We need the exhaust half of a 40 mm server fan's frame: 500,000 a year, V-0. Datum: rotor axis, joint face z=0, exhaust face z=23, with four 3.5 mm holes on a 32 mm square. Bay: 40.5 mm square.

Carried parts: brass bearing tube 8.6 x 15.5 mm from z=2, grooved 0.9 x 0.2 mm at z=2.7, shaft tail to z=0.1; 24 mm circuit board, underside z=4.3, with 1.4 mm locating hole at radius 9.6/5°, pin tails at 5.5/190° and 5.5/280°, and four 0.9 mm leads at 9.3 around -35°, which leave there across the joint.

Rotor: 37 mm, z=7.2 to 22, hub 24.8 mm, at most 6 mN·m. Air arrives swirling 50° clockwise.

The intake half has 2.4 mm sockets, 4.5 deep, at (16,16), (-15.4,-15.4), and latches 4.4 mm wide, catching at z=6, outer faces at (15,-18.2), (-15,18.2), hooks 0.4 mm further out.

Two things shape this half: the air path and the latches that enter it. It is PBT-GF30 V0, moulded round the bearing tube, with side slides for the waist.

The latches catch at z=6, so the joint flange is 6 mm thick at those two corners and 4 mm at the others. Each window's outer edge stands at 18.25 mm on the catch side, 0.05 mm clear of the latch, so the hook can spring right back. The window widens by 3° toward the joint and guides the hook in. The thick corner without a lead notch is cored to keep the plastic even.

Two 2.2 mm pegs carry four ribs each, 2.6 mm across. In 2.4 mm sockets each rib is crushed by 0.1 mm, which takes out the play.

The bore opens by draft from 37.6 mm and clears the rotor by at least 0.37 mm. Seven 0.9 mm vanes lean 50° along the arriving air.

CAD program (CadQuery, mm):

```python
"""Outlet housing."""

from math import cos, radians, sin, tan
import cadquery as cq

SIZE, CORNER_R, EDGE_R = 40, 4, 0.3
HOLE_PITCH, HOLE_D = 32, 3.5  # fan 40 mounting face, for rubber pins or push rivets: the duct leaves no room for a nut
INLET_FLANGE = 5
OUTLET_L, OUTLET_DUCT_R, OUTLET_FLANGE = 23, 20.4, 4
SEAM_FLANGE, LATCH_FLANGE = 4, 6
BORE_R, FLARE_R, FLARE_L, MOUTH = 18.8, 20.5, 3, 38.4
PAD_W = 13.6
PAD_STEP = 0.15
MARK_D, MARK_DEPTH, MARK_AT = 2, 0.1, (12.4, 18.3)  # ejector marks
DRAFT = 0.6
SLOPE = tan(radians(DRAFT))
OUTLET_BASE = 2
WALL = 1.2
TUBE_BOSS_R, RIM_T, FILLET_R = 7.2, 0.9, 0.4
VANES, VANE_H, VANE_T, VANE_NOSE, VANE_ANGLE = 7, 3, 0.9, 0.7, 50  # they pair across the seam and lie along the inlet rotor's swirl
VANE_LEAN, VANE_W = tan(radians(VANE_ANGLE)), VANE_T / cos(radians(VANE_ANGLE))
VANE_FOOT = (-VANE_W / 2, 0)
VANE_TIP = (-VANE_W / 2 - (VANE_H - VANE_NOSE) * VANE_LEAN, VANE_H - VANE_NOSE)
LEAD_ANGLE, CHANNEL_W, CHANNEL_H, WINDOW_W, NOTCH_R, NOTCH_W = 35, 2.2, 2, 2.4, 22.6, 3
GRIP_R, GRIP_L, GRIP_W, GRIP_H = 14.5, 2, 1.6, 1.8  # strain relief: a slot that pinches four leads, two abreast
PEG_D = 2.2
RIB_D = 2.6
PEG_L = 3
PEGS = [(16, 16), (-15.4, -15.4)]  # unlike, so that the halves fit one way round only
CORING_D = 2.2
CORING_AT = (-17.3, 12.2)
BLIND_L = 4.5
LATCH_X = 15
LATCH_Y = 17.3
LATCH_T = 0.9
LATCH_WINDOW, WINDOW_DRAFT = (4.6, 2), 3
TUBE_D = 8.6
TUBE_L = 15.5
KEY_Z, KEY_W, KEY_DEPTH = 0.7, 0.9, 0.2  # groove that locks the tube in the base
BOARD_Z = 2.3
BOARD_T = 0.8
LEAD_R = 9.3
LEAD_PITCH = 13
DOWEL_R = 9.6
DOWEL_ANGLE = 40
DOWEL_D = 1.2
PIN_R = 5.5
PIN_ANGLES = (315, 225)
TAIL_ROOM = (1.6, 1)
PLAY = 0.05
BOARD_TOP = BOARD_Z + BOARD_T
LEAD_ANGLES = [(k - 1.5) * LEAD_PITCH for k in range(4)]
HUB_R = 12.4


def polar(r, angle):
    return r * cos(radians(angle)), r * sin(radians(angle))


def spun(*points, arc=360, rounded=None):
    """A body of revolution from (r, z) points; rounded gives the radius at some of them, by their number."""
    section = cq.Sketch().polygon([*points, points[0]])
    for k, radius in (rounded or {}).items():
        section = section.reset().vertices(cq.selectors.NearestToPointSelector(points[k])).fillet(radius)
    return cq.Workplane("XZ").placeSketch(section.reset()).revolve(arc, (0, 0, 0), (0, 1, 0))


def ring(outer_d, inner_d, z0, z1):
    return cq.Workplane(origin=(0, 0, z0)).circle(outer_d / 2).circle(inner_d / 2).extrude(z1 - z0)


def casing(length, duct_r, end_flange, seam_flanges):
    """The square frame with a round waist between its flanges; seam_flanges: the thickness at each corner."""
    out, lean = SIZE * 0.75, (SIZE * 0.75 - duct_r) * tan(radians(1))
    body = (
        cq.Workplane()
        .box(SIZE, SIZE, length, centered=(True, True, False))
        .edges("|Z").fillet(CORNER_R)
        .faces("<Z or >Z").edges().fillet(EDGE_R)
    )
    for k, low in enumerate(seam_flanges):
        high = length - end_flange
        waist = spun((duct_r, low), (out, low - lean), (out, high + lean), (duct_r, high), arc=90, rounded={0: EDGE_R, 3: EDGE_R})
        body = body.cut(waist.rotate((0, 0, 0), (0, 0, 1), 90 * k))
    return body


def outlet_casing():
    body = casing(OUTLET_L, OUTLET_DUCT_R, OUTLET_FLANGE, [SEAM_FLANGE, LATCH_FLANGE] * 2)
    side, end = SIZE / 2, OUTLET_L - OUTLET_FLANGE
    pad = (
        cq.Workplane(origin=(0, 0, 1))
        .polyline([(side - 2, -PAD_W / 2 - 2), (side, -PAD_W / 2), (side, PAD_W / 2), (side - 2, PAD_W / 2 + 2)])
        .close()
        .extrude(OUTLET_L - 2)
    )
    step = (  # each pad falls away to a step at the end flange
        cq.Workplane("XZ")
        .polyline([(side, LATCH_FLANGE), (side + 1, LATCH_FLANGE), (side + 1, end), (side - PAD_STEP, end)])
        .close()
        .extrude(PAD_W, both=True)
    )
    for k in range(4):
        body = body.union(pad.rotate((0, 0, 0), (0, 0, 1), 90 * k))
    for k in range(4):
        body = body.cut(step.rotate((0, 0, 0), (0, 0, 1), 90 * k))
    return body


def strut(*corners):
    """From the motor base to the duct, along +X; its section has these (y, z) corners."""
    return (
        cq.Workplane("YZ")
        .polyline(corners)
        .close()
        .extrude(SIZE / 2)
        .intersect(ring(2 * BORE_R + WALL, 2 * HUB_R - WALL, 0, VANE_H))
    )


def lead_room(base, angle):
    """The hollow under the motor base, its window to the board, the channel, barred but for the grip, and the blind notch where the leads turn across the joint."""
    r = HUB_R - WALL
    hollow = spun((0, 0), (r, 0), (r - base * SLOPE, base), (0, base), rounded={2: FILLET_R})
    channel = cq.Workplane().rect(NOTCH_R, CHANNEL_W, centered=(False, True)).extrude(CHANNEL_H, taper=DRAFT)
    notch = cq.Workplane().center(NOTCH_R + NOTCH_W, 0).slot2D(3 * NOTCH_W, NOTCH_W).extrude(SEAM_FLANGE, taper=DRAFT)
    bar = (
        cq.Workplane()
        .center(GRIP_R, 0)
        .rect(GRIP_L, 2 * CHANNEL_W)
        .extrude(CHANNEL_H, taper=DRAFT)
        .mirror("XY", (0, 0, CHANNEL_H / 2))
    )
    grip = cq.Workplane(origin=(GRIP_R, 0, 0)).box(GRIP_L + 1, GRIP_W, GRIP_H, centered=(True, True, False))
    inner, outer = LEAD_R - WINDOW_W / 2, LEAD_R + WINDOW_W / 2
    first, last = LEAD_ANGLES[0], LEAD_ANGLES[-1]
    window = (
        cq.Workplane(origin=(0, 0, base))
        .moveTo(*polar(inner, first))
        .threePointArc((inner, 0), polar(inner, last))
        .tangentArcPoint(polar(outer, last), relative=False)
        .threePointArc((outer, 0), polar(outer, first))
        .tangentArcPoint(polar(inner, first), relative=False)
        .close()
        .extrude(WALL)
    )
    room = hollow.union(channel).union(notch).cut(bar).union(grip).union(window)
    return room.rotate((0, 0, 0), (0, 0, 1), angle)


def housing(outside, length, base, angle):
    """What both housings share: duct, flared mouth, motor base on vanes, lead channel, mounting holes."""
    floor, seat, throat = base + WALL, base + BOARD_Z, length - FLARE_L
    rim = HUB_R - seat * SLOPE
    body = outside.cut(spun((0, 0), (BORE_R, 0), (BORE_R + length * SLOPE, length), (0, length)))
    mouth = (
        cq.Workplane(origin=(0, 0, throat))
        .rect(MOUTH, MOUTH)
        .extrude(FLARE_L, taper=2)
        .mirror("XY", (0, 0, throat + FLARE_L / 2))
        .intersect(spun((0, throat), (BORE_R, throat), (FLARE_R, length), (0, length)))
    )
    body = body.cut(mouth)
    body = body.union(
        spun((0, 0), (HUB_R, 0), (rim, seat), (rim - RIM_T, seat), (rim - RIM_T, floor), (TUBE_BOSS_R, floor), (TUBE_BOSS_R, seat), (0, seat),
             rounded={4: FILLET_R, 5: FILLET_R})
    )
    nose, side = ((VANE_TIP[0], VANE_H), VANE_TIP), CHANNEL_W / 2 + RIM_T
    vane = strut(VANE_FOOT, (VANE_W / 2, 0), (VANE_W / 2 - VANE_H * VANE_LEAN, VANE_H), *nose)
    for k in range(VANES):
        body = body.union(vane.rotate((0, 0, 0), (0, 0, 1), angle + k * 360 / VANES))
    # the first one is faired round the lead channel
    fairing = strut((-side, 0), (side, 0), (side, VANE_H - VANE_NOSE), (side - VANE_NOSE, VANE_H), *nose)
    body = body.union(fairing.rotate((0, 0, 0), (0, 0, 1), angle))
    dowel = (
        cq.Workplane(origin=(0, 0, floor))
        .pushPoints([polar(DOWEL_R, angle + DOWEL_ANGLE)])
        .circle(DOWEL_D / 2)
        .extrude(BOARD_TOP + EDGE_R - WALL)
        .edges(">Z").chamfer(EDGE_R)
    )
    body = body.union(dowel)
    tails = (  # for the pins' soldered tails
        cq.Workplane(origin=(0, 0, seat))
        .pushPoints([polar(PIN_R, angle + a) for a in PIN_ANGLES])
        .circle(TAIL_ROOM[0] / 2)
        .extrude(-TAIL_ROOM[1])
    )
    body = body.cut(tails).cut(lead_room(base, angle)).cut(tube_blank().translate((0, 0, base)))
    face = cq.Workplane(origin=(0, 0, length))
    body = body.cut(face.rarray(HOLE_PITCH, HOLE_PITCH, 2, 2).circle(HOLE_D / 2).extrude(-INLET_FLANGE - 1))
    for x, y in (MARK_AT, MARK_AT[::-1]):
        marks = cq.Workplane(origin=(0, 0, length)).rarray(2 * x, 2 * y, 2, 2).circle(MARK_D / 2).extrude(-MARK_DEPTH)
        body = body.cut(marks)
    return body


def tube_blank():
    return (
        cq.Workplane()
        .circle(TUBE_D / 2)
        .extrude(TUBE_L)
        .cut(ring(TUBE_D + 1, TUBE_D - 2 * KEY_DEPTH, KEY_Z, KEY_Z + KEY_W))
    )


body = housing(outlet_casing(), OUTLET_L, OUTLET_BASE, -LEAD_ANGLE)

# windows for the latches
window_y = -LATCH_Y - LATCH_T - PLAY + LATCH_WINDOW[1] / 2
spread = 2 * LATCH_FLANGE * tan(radians(WINDOW_DRAFT))
windows = (
    cq.Workplane()
    .pushPoints([(LATCH_X, window_y), (-LATCH_X, -window_y)])
    .rect(LATCH_WINDOW[0] + spread, LATCH_WINDOW[1] + spread)
    .extrude(LATCH_FLANGE, taper=WINDOW_DRAFT)
)
body = body.cut(windows)

# the thick corner that has no notch is cored
coring = cq.Workplane().pushPoints([CORING_AT]).circle(CORING_D / 2).extrude(BLIND_L, taper=DRAFT)
body = body.cut(coring)

tip_r = PEG_D / 2 - PEG_L * SLOPE
peg = spun((0, 0), (PEG_D / 2, 0), (tip_r + EDGE_R * SLOPE, EDGE_R - PEG_L), (tip_r - EDGE_R, -PEG_L), (0, -PEG_L))
for x, y in PEGS:
    body = body.union(peg.translate((x, y, 0)))
ribs = cq.Workplane().pushPoints(PEGS).polygon(4, RIB_D).extrude(PEG_L - 2 * EDGE_R, taper=DRAFT).mirror("XY")

result = body.union(ribs)
```
